We need the left post of a soldering robot's portal. Datum: lower front corner of its inner face; y back, z up, mm.

Inner face:
- Side wall, up to z 103: 6 mm dowels y 33, 97.5, z 58; M6 at the same y, z 30, 85.
- Cross beam, z 545 to 629: dowels y 33, z 564, 610; M6 y 33, 97.5, z 551.3, 622.7.
- Two M4 buffers: y 6.5, z 565.5, 608.5.

Other faces:
- Outer, box rack: M5 y 33, 86.5, z 450, 590.
- Front, beam cover: M3, 24 from the inner face, z 572, 602.
- Top, z 630, cap: M3 y 6, 86.5.

Five cables up to 5 mm enter at y 62, z 55 through a 25 mm grommet. Two leave into the beam at z 553 and 621, three at the top.

The beam's 75 N sideways drive, shared with the right post, may sway the portal 0.05 mm. 300 a year.

The post must be stiff sideways, hold screws on four faces and hide five cables. An extruded 6063 section does all three along its whole length; it is sawn to 630 mm, then counterbored and drilled.

The section is 30 × 105 mm with two cells, 22 mm wide. Solid lands lie at y 0–12, 25–41 and 82–105, and every screw and dowel falls in one of them, so no screw crushes a hollow wall. The larger cell, 22 × 41 mm, is the cable way, with its openings at y 62.

Sideways I is 188,000 mm⁴. With both posts fixed to wall and beam over 442 mm, 75 N sways them 75 × 442³ / (24 × 69,000 × 188,000) = 0.02 mm.

M6 heads sink into 11 mm counterbores from outside, so the rack lies flat. Dowel holes are 6.03 mm with a 0.5 mm lead-in, so the post slides on by hand.

The part in build123d (millimetres):

```python
"""Left column. The origin is midway between the two columns and 20 below their lower ends: the brief's datum is at (-262, 0, 20)."""

from typing import NamedTuple
from build123d import *

RIGHT = (1, 0, 0)
LEFT = (-1, 0, 0)
FRONT = (0, -1, 0)
DOWN = (0, 0, -1)
SIDES = (-1, 1)
HALF = 262  # half the opening between the columns
COLUMN_W, COLUMN_D, COLUMN_TOP, CAP_T = 30, 105, 650, 3
COLUMN_MID = HALF + COLUMN_W / 2
FOOT_H = 20
WALL_T = 15
SHEET = 1.5
DOWELS = [(33, 78), (97.5, 78)]  # y and z of the columns' dowels
RISER_Y, RISER_Z = 62, 75  # the cable way up the left column
BEAM_Z = 607
PORT_Y = 35.7
PORT_Z = (7.5, 72)
RAIL_Y = 21.5
CARRIAGE_Z = (94, 102)
JACK_Z = 50
BEAM_DOWELS = {s: [(s * (HALF - 8), j * 23, PORT_Z[1]) for j in SIDES] for s in SIDES}
END_T = 8
X_MODULE = Location(Plane((0, COLUMN_D, BEAM_Z), RIGHT, FRONT))
RACK_W = 164
RACK = Pos(-HALF - COLUMN_W - RACK_W / 2, -10, 415)
GROMMETS = {"Riser grommet": (25, WALL_T + 4), "Harness grommet": (20, 10), "Lead grommet": (16, 4), "Hose grommet": (9, 4.5)}
PITCH = {2: 0.4, 3: 0.5, 4: 0.7, 5: 0.8, 6: 1.0}
CLEAR = {2: 2.4, 3: 3.4, 4: 4.5, 5: 5.5, 6: 6.6}
COUNTERBORE = {3: 6.2, 4: 7.5, 5: 9.5, 6: 11}


def moved(place, point):
    return (place * Pos(point)).position


def turned(place, way):
    return moved(place, way) - place.position


def pointing(at, way):
    """The place whose z axis points along way."""
    return Location(Plane(at, z_dir=way))


class Row(NamedTuple):
    """Screws of one size: where their heads bear, and the way their shanks point."""

    screw: str
    seats: list
    way: tuple

    @property
    def d(self):
        return int(self.screw.split(" M")[1].split("x")[0])

    @property
    def length(self):
        return int(self.screw.split("x")[-1])

    def at(self, place):
        return Row(self.screw, [moved(place, p) for p in self.seats], turned(place, self.way))

    def along(self, distance):
        return [Vector(p) + Vector(self.way) * distance for p in self.seats]


COLUMN_SCREWS = {s: Row("Cap screw M6x35", [(s * (HALF + 23), y, z) for y, _ in DOWELS for z in (50, 105)], (-s, 0, 0)) for s in SIDES}
CAP_SCREWS = Row("Button screw M3x8", [(0, y, CAP_T) for y in (6, 86.5)], DOWN)
CAPS = {s: Pos(s * COLUMN_MID, 0, COLUMN_TOP) for s in SIDES}
JACK_SCREWS = {"X": Row("Cap screw M4x16", [(HALF + 4, 0, JACK_Z)], LEFT), "Y": Row("Cap screw M4x20", [(HALF + END_T, 0, JACK_Z)], LEFT)}
BEAM_SCREWS = {s: Row("Cap screw M6x35", [(s * (HALF + 23), j * PORT_Y, z) for j in SIDES for z in PORT_Z], (-s, 0, 0)) for s in SIDES}
X_COVER_SCREWS = Row("Button screw M3x10", [(i * (HALF + COLUMN_W - 6), j * 15, COLUMN_D + 4) for i in SIDES for j in SIDES], DOWN)
BUFFERS = {s: [pointing((s * HALF, j * RAIL_Y, sum(CARRIAGE_Z) / 2 + 0.5), (-s, 0, 0)) for j in SIDES] for s in SIDES}
RACK_SCREWS = Row("Button screw M5x12", [(RACK_W / 2 - SHEET, y, z) for y in (43, 96.5) for z in (55, 195)], RIGHT)
CUT = Mode.SUBTRACT


def rounds(points, way, d, length, mode=Mode.ADD):
    with Locations(*[pointing(p, way) for p in points]):
        Cylinder(d / 2, length, align=(Align.CENTER, Align.CENTER, Align.MIN), mode=mode)


def holes(points, way, d, depth, lead_in=0.0):
    rounds(points, way, d, depth, CUT)
    if lead_in:
        cones(points, way, d + 2 * lead_in, d)


def cones(points, way, wide, narrow):
    with Locations(*[pointing(p, way) for p in points]):
        Cone(wide / 2, narrow / 2, (wide - narrow) / 2, align=(Align.CENTER, Align.CENTER, Align.MIN), mode=CUT)


def passes(row, sunk=0.0, grip=None):
    """Clearance holes for a row, with their countersinks, or counterbores that reach back by sunk."""
    holes(row.seats, row.way, CLEAR[row.d], grip or row.length)
    if row.screw.startswith("Countersunk"):
        cones(row.seats, row.way, 2.24 * row.d + 0.1, CLEAR[row.d])
    if sunk:
        holes(row.seats, -Vector(row.way), COUNTERBORE[row.d], sunk)


def takes(row, beyond=None):
    """Tapped holes for a row, three pitches deeper than the screws reach unless they run on by beyond."""
    holes(row.seats, row.way, row.d, row.length + (beyond or 3 * PITCH[row.d]))


def column_section(side):
    """The extrusion, with solid lands for the screws and a cell for the cables."""
    with BuildSketch(Plane.XY.offset(FOOT_H)) as section:
        with Locations((side * COLUMN_MID, COLUMN_D / 2)):
            RectangleRounded(COLUMN_W, COLUMN_D, 1.5)
        for y0, y1 in ((12, 25), (41, 82)):
            with Locations((side * COLUMN_MID, (y0 + y1) / 2)):
                RectangleRounded(COLUMN_W - 8, y1 - y0, 3, mode=CUT)
    return section.sketch


side = -1

with BuildPart() as column:
    extrude(column_section(side), COLUMN_TOP - FOOT_H)
    for row in (COLUMN_SCREWS[side], BEAM_SCREWS[side].at(X_MODULE)):
        passes(row, 8)
    holes([(side * HALF, y, z) for y, z in DOWELS], (side, 0, 0), 6.03, 12, 0.5)
    holes([moved(X_MODULE, (side * HALF, y, z)) for _, y, z in BEAM_DOWELS[side]], (side, 0, 0), 6.03, 14, 0.5)
    holes([(X_MODULE * p).position for p in BUFFERS[side]], (side, 0, 0), 4, 9)
    takes(X_COVER_SCREWS.at(X_MODULE))
    takes(CAP_SCREWS.at(CAPS[side]))
    if side < 0:
        takes(RACK_SCREWS.at(RACK))
        holes([(-HALF, RISER_Y, RISER_Z)], LEFT, GROMMETS["Riser grommet"][0] + 1, 6)
        holes([(-HALF, RISER_Y, BEAM_Z + s * 34) for s in SIDES], LEFT, 10, 6, 1)
    else:
        passes(JACK_SCREWS["X"].at(X_MODULE), COLUMN_W)

result = column.part
```
